A robot that follows a magnetic floor strip needs a hanger for its guide sensor, under a steel floor plate whose lower face is 70 mm above the floor. The plate has two M5 threads for the hanger, 72 mm apart across the robot and 18 mm behind the sensor's back face. The sensor is a 90 g bar, 100 mm long, 22 high and 18 thick, with two M4 threads in its back face, 72 mm apart at mid-height; its middle must hang 34 mm below the plate, adjustable by at least 4 mm up and down, and the hanger must not disturb the strip's field or come nearer to the floor than 15 mm. We need 200 a year, for use indoors on mopped floors.

Steel beside the sensor would draw the strip's field, so the bracket is 5052-H32 aluminium, 2 mm thick, laser-cut and folded once at an inner radius of 2 mm. The load is under 1 N, so stiffness is no issue.

The upright is as wide as the bar, 100 mm, and backs it over its whole length. Two vertical slots, 4.5 x 14 mm and 72 mm apart, are centred 34 mm below the plate and let the M4 screws move 5 mm either way. The upright ends 48 mm down, which leaves 7 mm of metal under the slots and 22 mm to the floor.

The foot runs 27 mm back under the plate, with two 5.5 mm holes 18 mm behind the sensor's back face. Their screws go in from below, clear of the bar.

The model, in CadQuery:

```python
"""Guide bracket."""

import cadquery as cq

SHEET_T = 2  # bent at an inner radius of one thickness
CLEAR = {3: 3.4, 4: 4.5, 5: 5.5, 6: 6.6, 8: 9}  # clearance holes, ISO 273 medium
CASTOR_H = 70
GUIDE_Y = -140
GUIDE_Z = 36
HANGER_W, HANGER_FOOT, HANGER_DROP, HANGER_SCREW_X, HANGER_SCREW_Y, SLOT_L = 100, 27, 48, 36, GUIDE_Y + 18, 14
LEFT, RIGHT = 1, -1  # the robot's own

HANGER_SCREWS = [(x * HANGER_SCREW_X, HANGER_SCREW_Y) for x in (LEFT, RIGHT)]

bracket = (
    cq.Workplane("YZ")
    .polyline([
        (0, 0),
        (HANGER_FOOT, 0),
        (HANGER_FOOT, -SHEET_T),
        (SHEET_T, -SHEET_T),
        (SHEET_T, -HANGER_DROP),
        (0, -HANGER_DROP),
    ])
    .close()
    .extrude(HANGER_W / 2, both=True)
    .edges("|X and <Y and >Z")
    .fillet(2 * SHEET_T)
    .edges(cq.selectors.NearestToPointSelector((0, SHEET_T, -SHEET_T)))
    .fillet(SHEET_T)
)
bracket = (
    bracket.copyWorkplane(cq.Workplane("XY"))
    .pushPoints([(x, y - GUIDE_Y) for x, y in HANGER_SCREWS])
    .hole(CLEAR[5])
)
bracket = (
    bracket.copyWorkplane(cq.Workplane("XZ"))  # slots set the bar's height over the strip
    .pushPoints([(x, GUIDE_Z - CASTOR_H) for x, _ in HANGER_SCREWS])
    .slot2D(SLOT_L, CLEAR[4], 90)
    .cutBlind(-SHEET_T)
)

result = bracket
```
